- Front bearing wall of a breaker drive; rear face at y 66, the frame's web at y 116–120.
- Places: x/z from panel side and floor; y from the doors.
- Spacers, M8: 120/985, 120/1100, 278/865, 278/1020.
- Bearing 40: 105/892. Shafts 20: 45/860, 240/954, 240/837.
- Spring anchors: 12 at 54.6/935.6, pulled with 1570 N at y 168; 16 at 49.4/1099.7, loaded with 1780 N at y 20.
- Stop pegs, turning 90° anticlockwise under 75 Nm: 10 thick, radius 28, from 45° about 240/954; 12 thick, radius 26, from −100° about 240/837.
- Passing through: posts 12×30 at 120/1043 (rises 27) and 278/896 (rises 63); feeler 6 at 219.4/929.5 (dips 2); springs 14 at 165/992, 165/880.
- Latch brackets 60×20, welded on in front: 152/1016, 152/840. The upper bears 2.9 kN down at y 44, the lower up to 1.5 kN, when charging goes on against it.
- Solenoids M16×1: 165/1056, 165/800. Sensors M12×1: 76/822, 205/1097. Pivots M5: 58/911, 236/1002.
- Detent spring 14, y 107, z 945, pushes right against x 369.5: 210 N.
- 1200 yearly.

Nearly everything here is a hole in its right place, so the part is one laser-cut sheet. Its bearing seats are then reamed and its threads tapped in a jig.

Thickness follows from the loads. A lever forced with 75 Nm presses the 10 mm peg on its stop with 75 / 0.028 = 2.7 kN, or about 70 MPa on 10 × 4 mm. The closing spring presses in front of the plate, so the plate bears more than the spring's force: 1780 × 98 / 54 = 3.2 kN, or 50 MPa on 16 × 4. The upper latch bends the plate hardest: its 2.9 kN acts 20 in front of the sheet's middle, which makes 58 Nm, against 30 Nm from the lower. Between the spacers at z 985 and 1100, the sheet takes up to 58 × 84 / 115 = 42 Nm of that. On a strip 55 wide, the bracket's width less the post's window, this is 42,000 / (55 × 4² / 6), or about 290 MPa. In S355, 4 mm carries all three, the last with a fifth in hand; 3 mm would not.

The stops are curved slots, 0.2 wider than their pegs, whose ends limit each shaft to 90°. No separate stops have to be fitted or set.

The right edge is folded back as a flange, with a pocket for the detent spring to push against. It ends 0.5 short of the web, so only the four spacers set the distance. Zinc plating protects it. It is done after the latch brackets are welded on, since the arc would burn the zinc off as harmful fumes.

CAD program (OpenSCAD, mm):

```openscad
// Front plate.

$fn = 96;
eps = 0.01;

CHARGE_AT = [45, 860];
ISOLATE_AT = [240, 954];
EARTH_AT = [240, 837];
TIGHT = 0.02;
DRILL_ANGLE = 118;
CONTACT_GAP = 9;
WIPE = 4;  // with the gap, half the lift of the post at 120/1043
PLATE = 4;
PLATE_Y = 62;
WEB_Y = 116;
FRAME_Z = 775;
INSIDE_Y = PLATE_Y + PLATE;
PLATE_X = 26;
FLANGE_X = 368;
PLATE_TOP = 1116;
END_PLAY = 0.2;
CAM_AT = CHARGE_AT + [60, 32];
CRANK_ANGLE = 285;
BEARING = [17, 40, 12];
ANCHOR_REACH = 215;
SPRING_PIN = 16;
OVERRUN = 1;
SLIDE_X = 120;
LIFT = 2 * (CONTACT_GAP + WIPE);
SLIDE_PILLARS_Z = [985, 1100];
POST_WIDE = 12;
POST_HIGH = 30;
SLIDE_POST_Z = 1043;
TRIP_PIVOT_Z = 1016;
PAWL_PIVOT_Z = 840;
PROP = 40;
RELEASE_X = 165;
TRIP_SPRING_Z = 992;
PAWL_SPRING_Z = 880;
SPRING_SEAT = 1.5;
TRIP_COIL_Z = TRIP_PIVOT_Z + PROP;
CLOSE_COIL_Z = PAWL_PIVOT_Z - PROP;
FLAG_PIVOT = [58, 911];
CATCH_PIVOT = [236, 1002];
SENSOR_AT = [76, 822];
LEVER_SENSOR_AT = [205, 1097];
RACK_X = 278;
RACK_PILLARS_Z = [865, 1020];
RACK_POST_Z = 896;
RACK_STEP = 31.4;
STROKE = 90;
FEELER = [32, 230];
ISOLATING_PEG = [10, 28, 45];  // diameter, radius, angle
EARTHING_PEG = [12, 26, -100];
TOGGLE_REACH = 210;
TOGGLE_LINE = 152;
DETENT_Z = 945;
DETENT_SPRING_Y = 107;

function polar(radius, angle, about = [0, 0]) = about + radius * [cos(angle), sin(angle)];

function arc(radius, start, sweep, about = [0, 0], steps = 48) =
    [for (k = [0:steps]) polar(radius, start + sweep * k / steps, about)];

function drill_point(d) = d / 2 / tan(DRILL_ANGLE / 2);

ANCHOR_AT = polar(-ANCHOR_REACH, CRANK_ANGLE, CAM_AT);
TOGGLE_ANCHOR_AT = polar(TOGGLE_REACH, TOGGLE_LINE, EARTH_AT);
FEELER_AT = polar(FEELER[0], FEELER[1], ISOLATE_AT);
PILLARS = [for (z = SLIDE_PILLARS_Z) [SLIDE_X, z], for (z = RACK_PILLARS_Z) [RACK_X, z]];
LATCH_SPRINGS = [[RELEASE_X, TRIP_SPRING_Z], [RELEASE_X, PAWL_SPRING_Z]];
COILS = [[RELEASE_X, TRIP_COIL_Z], [RELEASE_X, CLOSE_COIL_Z]];

// for the detent spring, which stands on the drill's cone; the other two springs pass through
POCKET = 14.5;
POCKET_PILOT = 8;
POCKET_DEEP = SPRING_SEAT - drill_point(0.5);

// diameter, place
PLATE_SEATS = [
    [BEARING[1] - TIGHT, CAM_AT],
    [20, CHARGE_AT],
    [20, ISOLATE_AT],
    [20, EARTH_AT],
    [12, TOGGLE_ANCHOR_AT]
];
PLATE_THREADS = [
    [12, SENSOR_AT],
    [12, LEVER_SENSOR_AT],
    for (at = COILS) [16, at],
    [5, FLAG_PIVOT],
    [5, CATCH_PIVOT]
];

module window(size, centre) {
    translate(centre) square(size, center = true);
}

module rounds(d, centres) {
    for (at = centres) translate(at) circle(d = d);
}

module slot(d, start, end) {
    hull() rounds(d, [start, end]);
}

module arc_slot(d, centre, radius, start, sweep) {
    polygon(concat(
        arc(radius + d / 2, start, sweep, centre),
        arc(radius - d / 2, start + sweep, -sweep, centre)
    ));
    for (angle = [start, start + sweep])
        translate(polar(radius, angle, centre)) rotate(angle) circle(d = d);
}

// The section of the folded sheet; the inside radius is one thickness.
module section() {
    bend = [FLANGE_X - PLATE, INSIDE_Y + PLATE];
    polygon(concat(
        [[PLATE_X, PLATE_Y]],
        arc(2 * PLATE, -90, 90, bend),
        [[FLANGE_X + PLATE, WEB_Y - 0.5], [FLANGE_X, WEB_Y - 0.5]],
        arc(PLATE, 0, -90, bend),
        [[PLATE_X, INSIDE_Y]]
    ));
}

module blind_hole(d, deep) {
    rotate_extrude()
        polygon([[0, eps], [d / 2, eps], [d / 2, -deep], [0, -deep - drill_point(d)]]);
}

// Drawn in x and z.
module plate_holes() {
    for (hole = concat(PLATE_SEATS, PLATE_THREADS)) rounds(hole[0], [hole[1]]);
    rounds(9, PILLARS);
    rounds(SPRING_PIN + 0.2, [ANCHOR_AT]);
    rounds(POCKET + 1, LATCH_SPRINGS);
    window([POST_WIDE + 2, POST_HIGH + LIFT + OVERRUN + 2],
           [SLIDE_X, SLIDE_POST_Z + (LIFT + OVERRUN) / 2]);
    window([POST_WIDE + 2, POST_HIGH + 65], [RACK_X, RACK_POST_Z + RACK_STEP]);
    slot(8, FEELER_AT, FEELER_AT - [0, 4]);
    // each shaft's stops
    for (stop = [[ISOLATE_AT, ISOLATING_PEG], [EARTH_AT, EARTHING_PEG]])
        arc_slot(stop[1][0] + END_PLAY, stop[0], stop[1][1], stop[1][2], STROKE);
}

difference() {
    translate([0, 0, FRAME_Z]) linear_extrude(PLATE_TOP - FRAME_Z) section();

    translate([0, INSIDE_Y + eps, 0]) rotate([90, 0, 0])
        linear_extrude(PLATE + 2 * eps) plate_holes();

    translate([FLANGE_X, DETENT_SPRING_Y, DETENT_Z]) {
        translate([-eps, 0, 0]) rotate([0, 90, 0])
            cylinder(d = POCKET_PILOT, h = PLATE + 2 * eps);
        rotate([0, -90, 0]) blind_hole(POCKET, POCKET_DEEP);
    }
}
```
